- Female contact in the base of a plug-in surge protector; 800,000 a year.
- Receives a tinned brass blade, 4 wide and 1 thick, which may sit 0.3 mm off centre, since its cartridge has that much play in the bay. The blade's tip stops 4.5 mm above the clip's seat.
- Stands on a flat brass bar, from which it draws its current. On the earth side the bar curves up with a 3 mm radius, starting 1.7 mm from the blade's middle, to a wall 4.7 mm away.
- The bay floor's underside is 12 mm above the seat. Neighbouring clips stand at 8.8 mm pitch, on the line side with an insulating wall between.
- Must keep contact through a 40 kA surge. Four clips together should release a cartridge at 20 to 70 N.
- Air of −40 to 85 °C, for years without movement.

A blade that sits still for years needs a steady spring force, so I choose phosphor bronze strip, 5 × 1 mm, bent to a lyre. It is blanked and formed in one run, then tinned after welding.

- Current enters at the foot and splits into both jaws. They carry it the same way, so a surge pulls them together just when the contact tends to blow apart. The jaws offer 10 mm² in all.
- They touch the blade 9.5 mm above the seat, so the blade reaches 5 mm past the contact line.
- I estimate 33 N per jaw. With grease at a friction of 0.17, four clips give 4 × 2 × 33 × 0.17 = 45 N.
- The model shows the clip empty, as it is formed. Jaws formed to the blade's own 1 mm would press with nothing, so each leg leans 2.5° further in than the blade will hold it. A jaw gives about 0.01 mm per newton, so 33 N takes 0.33 mm, and the empty jaws stand 1 − 2 × 0.33 = 0.34 mm apart. The foot is flat over 2.2 mm, which keeps the contact line at 9.5 mm with this lean.
- A blade held 0.3 mm off centre would leave 3 N on one jaw and put 63 N on the other. The cartridge's play lets that difference push the blade back to the middle.
- The 2 mm inside bends make 3 mm outside, which follows the earth bar's curve with 0.6 mm to spare when empty and about 0.5 mm round the blade.
- The flared mouth opens to 2.7 mm round the blade and to about 1.8 mm when empty; a blade 0.3 mm off centre needs 1.6 mm. Empty, it ends 0.2 mm under the bay floor, and a centred blade lifts it by less than 0.1 mm; the floor then takes the pull.

The model, in build123d:

```python
"""Socket clip."""

from math import cos, radians, sin, tan
from build123d import *

PLAY = 0.2
BAY_FLOOR = 23
WALL = 1.5
UNDER_BAY = BAY_FLOOR - WALL
STRIP, STRIP_R, SOCKET_W, SOCKET_FLAT, SOCKET_LEAN, SOCKET_FLARE = 1, 2, 5, 2.2, 27, 27  # lean and flare round the blade
SOCKET_Z = 9.5
SOCKET_PRELOAD, JAW_SPRING = 2.5, 0.33  # each leg is formed further in by this angle, and its jaw by this distance, for 33 N
BLADE_T = 1


def bent_strip(path, thickness, radius, width, at=0):
    """Sheet bent along a centre line in the XZ plane."""
    with BuildSketch(Plane.XZ.offset(-at - width / 2)) as section:
        with BuildLine():
            FilletPolyline(*path, radius=radius + thickness / 2)
        trace(line_width=thickness)
    extrude(section.sketch, width, dir=(0, -1, 0))


def socket_path():
    """From one flare over its jaw and round the flat foot to the other."""
    lean, flare, r = radians(SOCKET_LEAN + SOCKET_PRELOAD), radians(SOCKET_FLARE - SOCKET_PRELOAD), STRIP_R + STRIP / 2
    heel = SOCKET_FLAT / 2 + r * tan(radians(45) + lean / 2)
    jaw = (BLADE_T + STRIP) / 2 - JAW_SPRING + r - r * cos((flare - lean) / 2) / cos((flare + lean) / 2)
    knee, top = STRIP / 2 + (heel - jaw) / tan(lean), UNDER_BAY - PLAY - SOCKET_Z - STRIP / 2 * sin(flare)
    half = [(heel, STRIP / 2), (jaw, knee), (jaw + (top - knee) * tan(flare), top)]
    return [(-x, z) for x, z in reversed(half)] + half


# Drawn empty, as it is formed; it is fed at its foot, so that its jaws share a surge and are drawn together by it
with BuildPart() as clip:
    bent_strip(socket_path(), STRIP, STRIP_R, SOCKET_W)

result = clip.part
```
